A belt inside the robot's track drives the rear wheel, and this is the pulley it drives. It is also the wheel's core, with a toothed wheel half screwed to each side.

From the wheel's middle plane:
- The halves' flat faces lie at ±8 mm. They are 75 mm across.
- Each half has a 27.91 mm bore open towards you, in which a ball bearing starts at ±12. You must centre both halves by these bores.
- Three M4 screws come in from each side on a 36 mm circle, the two sets 60 degrees apart.
- A fixed axle with a 15 mm collar passes through.
- The track runs round at a radius of 37.5 mm.

The belt is HTD 5M, 15 mm wide, from a 17-tooth pinion. We want a reduction of about 1.8. Torque is 3 N m, 6 at peak. 200 a year.

With 31 teeth the reduction is 1.82, and the belt's back runs at a radius of about 26 mm, well inside the track. The screws set the lower limit. Their threads reach out to a radius of 20 mm, and 31 teeth leave 2 mm of metal under the grooves. With 28 the grooves would cut into the threads.

The body is 16 mm wide for the 15 mm belt. It needs no flanges, as the wheel halves stand on both sides of the belt.

A spigot of 27.85 mm diameter and 3 mm height on each face centres the halves and stays 1 mm short of the bearings. The 22 mm bore clears the axle's collar. Six M4 threads go right through, three for each side.

Aluminium 6061 holds these threads and the belt's 243 N at peak torque. The blank is turned and the teeth are milled.

The model, in CadQuery:

```python
"""Wheel pulley. z = 0 lies on one face of the toothed body, and the wheel's middle plane at z = 8."""

import math
import cadquery as cq

BEARINGS = {"6001": (12, 28, 8), "6903": (17, 30, 7), "6801": (12, 21, 5), "688": (8, 16, 5), "696": (6, 15, 5), "3901": (12, 24, 10)}
nylon_grip = 0.09
lead_in = 0.5
core_w = 16
pilot_h = 3
wheel_circle = 36
wheel_seat, wheel_bore = BEARINGS["6001"][1] - nylon_grip, 22
pilot_d = wheel_seat - 0.06  # a wheel's core centres both halves by their bearing seats
HTD5 = {"pitch": 5, "line": 0.57, "back": 1.7, "tooth": 1.5, "sunk": 0.5, "groove": 1.65, "tip": 0.45}
pulley_teeth = 31


def pitch_r(form, teeth):
    return teeth * form["pitch"] / (2 * math.pi)


def rim_d(form, teeth):
    return 2 * (pitch_r(form, teeth) - form["line"])


def pulley_outline(form, teeth):
    """An HTD pulley's outline, with a groove on +x."""
    return (
        cq.Sketch()
        .circle(rim_d(form, teeth) / 2)
        .parray(rim_d(form, teeth) / 2 - form["sunk"], 0, 360, teeth)
        .circle(form["groove"], mode="s")
        .reset()
        .vertices()
        .fillet(form["tip"])
        .reset()
    )


outline = pulley_outline(HTD5, pulley_teeth)

pilot = (
    cq.Workplane("XY", origin=(0, 0, -pilot_h))
    .circle(pilot_d / 2)
    .extrude(core_w + 2 * pilot_h)
    .faces("|Z")
    .edges()
    .chamfer(lead_in)
)

core = (
    cq.Workplane("XY")
    .placeSketch(outline)
    .extrude(core_w)
    .union(pilot)
    .faces(">Z")
    .workplane(origin=(0, 0, 0))
    .hole(wheel_bore)
    .faces(">Z")
    .workplane(origin=(0, 0, 0))
    .polarArray(wheel_circle / 2, 0, 360, 6)
    .hole(4)
)

result = core
```
